A reactor coil is wound from copper strip in three layers, down, up and down again. This part separates the first layer from the second.

- Outside of the first layer: 46.6 x 96.6 mm, corner radius 14.3 mm.
- The layers are 97.6 mm high, with one turn every 6.1 mm. At the lower end the strip crosses from the first layer to the second.
- Voltage between the layers is highest at the upper end. At switch-on the whole coil can see 327 V peak, and two thirds of its turns lie between neighbouring strips there.
- It may push the layers apart by 0.5 mm at most.
- Continuous 130 °C, impregnated with varnish, pressed by the strip's edges during winding.

The worst voltage is two thirds of 327 V, or 218 V. The strip's enamel could hold that, but winding tension can damage enamel where layers press on each other. A separate sheet guards against it.

Aramid paper stands 130 °C, resists cutting by the strip and soaks up varnish. It is wound in during coil winding, straight onto the first layer, so it takes that layer's outline of 46.6 x 96.6 mm with no forming tool. A single turn of 0.3 mm paper would be 0.6 mm thick where its ends lap, over the 0.5 mm allowed, and ends that only met could leave a slit with nothing but enamel. So the 0.3 mm drawn is room for two turns of 0.13 mm paper: 0.26 mm all round and 0.39 mm at the lap.

It is 91.5 mm high: flush with the winding at the top, where the voltage is greatest, and 6.1 mm short at the bottom. That missing turn's height lets the strip cross to the second layer without creasing the paper. The voltage between layers is lowest there, so the enamel is enough.

The part in build123d (millimetres):

```python
"""Inner paper."""

from build123d import *

FORMER_W = 40
FORMER_D = 74
LAYERS = 3
RINGS = 16
TURN_PITCH = 6.1
COIL_H = RINGS * TURN_PITCH
STICK_D = 8
EYE_D, EYE_R, BUILD = FORMER_D + 2 * STICK_D, 11, 10.5
PAPER_T = 0.3  # aramid paper between the layers
LAYER_T = (BUILD - (LAYERS - 1) * PAPER_T) / LAYERS
layer = 1

with BuildPart() as paper:
    with BuildSketch(Plane.XY.offset(TURN_PITCH / 2 * (1 if layer % 2 else -1))):
        out = layer * (LAYER_T + PAPER_T)
        for grown, mode in ((out, Mode.ADD), (out - PAPER_T, Mode.SUBTRACT)):
            RectangleRounded(FORMER_W + 2 * grown, EYE_D + 2 * grown, EYE_R + grown, mode=mode)
    extrude(amount=(COIL_H - TURN_PITCH) / 2, both=True)

result = paper.part
```
